This disc clamps the hub of a small vacuum gripper to a robot adapter, and lets the hub turn when the screws are slack. Depths count from the hub's front face: a 24 mm seat ends at 5.5 mm, an 18.5 mm bore runs on to 9.7 mm and opens into a 25 mm recess, and the adapter's face lies at 12 mm. The adapter has two M4 threads 10 mm apart, placed evenly about the axis, and a ring of 21 mm inside diameter that stands 2 mm into the recess. The screws pull 1.4 kN together, and all of it must reach the hub. Off the robot, the disc must not fall out. It works dry and indoors; 150 are needed a year.

The screw force must go into the hub, so the disc is stepped. A 23.5 mm flange, 3.5 mm thick, bears on the seat at about 11 MPa, and an 18 mm pilot centres it. The pilot ends 0.6 mm short of the adapter.

Laser-sintered PA12 lets the catches be part of the disc, with no tooling for 150 a year. Two tongues, 6 mm wide and 0.8 mm thick, stand free in pockets and carry ramped hooks. The hooks measure 19.5 mm across, so they overlap the bore by 0.5 mm a side and still clear the 21 mm ring. Over a bending length of 7.2 mm, the snap strains them by 1.5 x 0.8 x 0.5 / 7.2² = 1.2%. The pockets' corners reach 10.1 mm from the axis and take only small bites out of the flange's bearing face.

The model, in OpenSCAD:

```openscad
// Centre disc. z = 0 is its front face, 2 mm under the hub's front face; the adapter lies toward -z.

$fn = 96;
eps = 0.01;

LEAD_IN = 0.4;
SMALL_LEAD_IN = 0.3;
SWIVEL_PLAY = 0.5;  // across a disc in its seat
BAR_T = 12;
SCREW_PITCH = 10;
SCREW_HOLE_D = 4.5;
CENTRE_SINK = 2;  // the centre disc lies under the hub's front face
REGISTER_DEPTH = 2.3;
DISC_D = 23.5;
FLANGE_T = 3.5;  // the flange clamps, the pilot is the pivot
PILOT_D = 18;
CLAMP_GAP = 0.6;  // under the pilot, so that all the screw force goes through the flange
PIVOT_D = PILOT_D + SWIVEL_PLAY;
// two flat tongues keep the centre disc captive
CATCH_W = 6;
CATCH_T = 0.8;
CATCH_SLIT = 0.9;
CATCH_HOOK = 0.5;
CATCH_ROOT = 1;
CATCH_PLAY = 0.5;
CATCH_LAND = 0.2;  // the hook's tip
CATCH_ROOM = 1.2;  // the room that the tongue bends into
CATCH_Y = 8.4;  // the tongue's outer face, inside the pilot's surface
CATCH_FOOT_R = 9.1;  // the foot of its ramp

height = BAR_T - CENTRE_SINK - CLAMP_GAP;
inner = CATCH_Y - CATCH_T;
hook = PIVOT_D / 2 + CATCH_HOOK;
hook_z = CENTRE_SINK + REGISTER_DEPTH - BAR_T - CATCH_PLAY;

// Flange and pilot of a clamp disc, its face on z = 0.
module disc_body(height) {
    rim = DISC_D / 2;
    pilot = PILOT_D / 2;
    rotate_extrude()
        polygon([
            [0, 0], [rim - LEAD_IN, 0], [rim, -LEAD_IN],
            [rim, SMALL_LEAD_IN - FLANGE_T], [rim - SMALL_LEAD_IN, -FLANGE_T],
            [pilot, -FLANGE_T], [pilot, LEAD_IN - height],
            [pilot - LEAD_IN, -height], [0, -height]
        ]);
}

module pockets() {
    translate([0, 0, -height - eps])
        linear_extrude(height - CATCH_ROOT + eps)
            difference() {
                square([CATCH_W + 2 * CATCH_SLIT, 2 * (CATCH_Y + CATCH_SLIT)], center = true);
                square([DISC_D, 2 * (inner - CATCH_ROOM)], center = true);
            }
}

module tongues() {
    intersection() {
        for (side = [0, 1])
            mirror([0, side, 0])
                rotate([90, 0, 90])
                    linear_extrude(CATCH_W, center = true)
                        polygon([
                            [inner, eps - CATCH_ROOT], [inner, -height - eps],
                            [hook + eps, -height - eps], [hook + eps, hook_z],
                            [CATCH_Y, hook_z], [CATCH_Y, eps - CATCH_ROOT]
                        ]);
        // The ramp and the round tip of the hooks
        rotate_extrude()
            polygon([
                [0, 0], [hook, 0], [hook, hook_z - CATCH_LAND],
                [CATCH_FOOT_R, -height], [0, -height]
            ]);
    }
}

difference() {
    disc_body(height);
    // Tool mount: two M4 screws at 10 mm pitch draw the disc toward the robot's adapter
    for (x = [-SCREW_PITCH / 2, SCREW_PITCH / 2])
        translate([x, 0, -height - eps])
            cylinder(d = SCREW_HOLE_D, h = height + 2 * eps);
    pockets();
}
// Two tongues, each standing free in a pocket, with a ramped hook at the end
tongues();
```
